The user of a commode chair holds and pushes on this pad when sitting down and rising.

- It covers a level metal tube, 25.4 mm outside. Places are from the middle of the arm.
- At the front the tube turns down into the leg, whose axis is 190 mm forward; the bend's centre-line radius is 56 mm. The pad must cover this corner too.
- At the rear the tube starts to bend 134 mm back; stay ahead of that.
- Two 3 × 10 mm tapping screws come up through the tube's top wall, 100 mm forward and 68 mm back, and stand 7.6 mm proud of it.
- The arms' axes are 480 mm apart, and 400 mm must stay clear between pads.
- 400 N downward, anywhere on top.
- Warm to the touch, wiped with disinfectant, no visible screws.
- Yearly need: 40,000.

A hollow polypropylene shell is warm, shrugs off disinfectant and is cheap to mould in these numbers. The wall is 2.5 mm. It is about 36 mm wide over the arm, which leaves 444 mm between a pair, and its front runs down over the corner of the tube.

A shell alone would give under a hand, so nine cross ribs, 28 mm apart, stand on the tube. If one rib took the whole 400 N, it would bear on roughly 25 × 1.5 mm, about 11 MPa, which polypropylene stands. A lengthwise spine does the same job on the front bend.

Two 7 mm bosses with 2.3 mm pilot holes take the screws from below, so the top stays unbroken. The pilots stop 2 mm short of the outer face.

The sides have 3 degrees of draft, so that a grained cavity releases cleanly. The upper edges are well rounded for the palm.

CAD program (CadQuery, mm):

```python
"""Arm cap."""

import math

import cadquery as cq

TUBE_D, BEND_R = 25.4, 56
TUBE_R = TUBE_D / 2
LEG_X = 240
LEG_Y = 190
RIB_DRAFT = 0.7
CAP_WALL, CAP_DRAFT, CAP_EDGE, CAP_NOSE_R, CAP_HALF_W = 2.5, 3, 13, 16.5, 20.5
CAP_FOOT, CAP_HEM, CAP_TOP, CAP_BACK = -48, -2, 24, 122
CAP_VALLEY, CAP_SHOULDER_Y, CAP_HEM_Y = (-175, 4), -140, -139
CAP_SCREW_Y, CAP_RIB_Y = (-100, 68), range(-128, 100, 28)
BOSS_D = 7
BOSS_PILOT = 2.3


def side_outline(corners, rounds):
    """A side view's outline through its (y, z) corners, some of them rounded."""
    outline = cq.Wire.makePolygon([cq.Vector(-LEG_X, y, z) for y, z in corners], close=True)
    for (y, z), radius in rounds:
        corner = cq.Vector(-LEG_X, y, z)
        vertex = min(outline.Vertices(), key=lambda v: (v.Center() - corner).Length)
        outline = outline.fillet2D(radius, [vertex])
    return cq.Workplane("YZ", origin=(-LEG_X, 0, 0)).add(outline).toPending()


def cap_body(inset):
    """The solid arm cap down to its foot, set in from its skin."""
    flare, middle = math.radians(4), math.radians(47)
    nose_x, nose_y = CAP_NOSE_R * math.cos(flare), -LEG_Y - CAP_NOSE_R * math.sin(flare)
    mid_x, mid_y = CAP_NOSE_R * math.cos(middle), -LEG_Y - CAP_NOSE_R * math.sin(middle)
    wide_y = nose_y + (CAP_HALF_W - nose_x) / math.tan(flare)
    setback = 300 * math.tan(flare / 2)
    bend_x, bend_y = CAP_HALF_W - setback * math.sin(flare), wide_y - setback * math.cos(flare)
    plan = (
        cq.Workplane("XY", origin=(0, 0, CAP_FOOT))
        .moveTo(0, -LEG_Y - CAP_NOSE_R)
        .threePointArc((mid_x, mid_y), (nose_x, nose_y))
        .lineTo(bend_x, bend_y)
        .tangentArcPoint((CAP_HALF_W, wide_y + setback), relative=False)
        .lineTo(CAP_HALF_W, 2 * LEG_Y)
        .lineTo(-CAP_HALF_W, 2 * LEG_Y)
        .lineTo(-CAP_HALF_W, wide_y + setback)
        .tangentArcPoint((-bend_x, bend_y), relative=False)
        .lineTo(-nose_x, nose_y)
        .threePointArc((-mid_x, mid_y), (0, -LEG_Y - CAP_NOSE_R))
        .close()
    )
    corners = [(-2 * LEG_Y, -LEG_Y), (CAP_BACK + 110, -LEG_Y), (CAP_BACK - 11, CAP_TOP), (CAP_SHOULDER_Y, CAP_TOP), CAP_VALLEY, (-2 * LEG_Y, CAP_VALLEY[1])]
    side = side_outline(corners, zip(corners[2:5], (32, 45, 8)))
    if inset:
        plan, side = plan.offset2D(-inset), side.offset2D(-inset)
    body = plan.extrude(2 * CAP_TOP - CAP_FOOT, taper=CAP_DRAFT).intersect(side.extrude(2 * LEG_X))
    crown = body.faces().filter(lambda f: abs(f.normalAt().x) < 0.01 and f.normalAt().z > 0.1)
    return crown.edges("not |X").fillet(CAP_EDGE - inset)


def cap_underside():
    """All that lies below the cap's hem, and the way out for the tube at its rear."""
    corners = [(-2 * LEG_Y, CAP_FOOT + 1), (-LEG_Y - 2, CAP_FOOT + 1), (CAP_HEM_Y, CAP_HEM), (2 * LEG_Y, CAP_HEM), (2 * LEG_Y, -LEG_Y), (-2 * LEG_Y, -LEG_Y)]
    below = side_outline(corners, zip(corners[1:3], (5, 30))).extrude(2 * LEG_X)
    x, z = TUBE_R * math.cos(math.radians(8)), TUBE_R * math.sin(math.radians(8))
    saddle = (
        cq.Workplane("XZ", origin=(0, CAP_HEM_Y + 2, 0))
        .moveTo(x, z)
        .threePointArc((0, TUBE_R), (-x, z))
        .lineTo(-x - z, z - x)
        .lineTo(x + z, z - x)
        .close()
        .extrude(-2 * LEG_Y)
    )
    return below.union(saddle)


outside, core, room = (cap_body(inset) for inset in (0, CAP_WALL / 2, CAP_WALL))
root, below = CAP_TOP - CAP_WALL / 2, cap_underside()

ribs = (
    cq.Workplane("XY", origin=(0, 0, root))
    .pushPoints([(0, y) for y in CAP_RIB_Y])
    .rect(2 * CAP_HALF_W, 0.7 * CAP_WALL)
    .extrude(TUBE_R / 3 - root, taper=RIB_DRAFT)
)
for y in CAP_SCREW_Y:
    boss = cq.Solid.makeCone(BOSS_D / 2 - 0.3, BOSS_D / 2, root - TUBE_R / 2, pnt=cq.Vector(0, y, TUBE_R / 2))
    ribs = ribs.union(cq.Workplane(obj=boss))
# a spine stands on the tube's bend
spine = (
    cq.Workplane("XY", origin=(0, CAP_RIB_Y[0] - BEND_R, root))
    .rect(0.9 * CAP_WALL, 2 * BEND_R)
    .extrude(CAP_FOOT / 3 - root, taper=RIB_DRAFT)
)
bend = (
    cq.Workplane("YZ", origin=(-CAP_WALL / 2, BEND_R - LEG_Y, -BEND_R))
    .circle(BEND_R + TUBE_R)
    .extrude(CAP_WALL)
)
ribs = ribs.union(spine).cut(bend).intersect(core)

pilots = (
    cq.Workplane("XY", origin=(0, 0, CAP_TOP - 0.8 * CAP_WALL))
    .pushPoints([(0, y) for y in CAP_SCREW_Y])
    .circle(BOSS_PILOT / 2)
    .extrude(-CAP_TOP)
)
cap = outside.cut(room).union(ribs).cut(below).cut(pilots)

result = cap
```
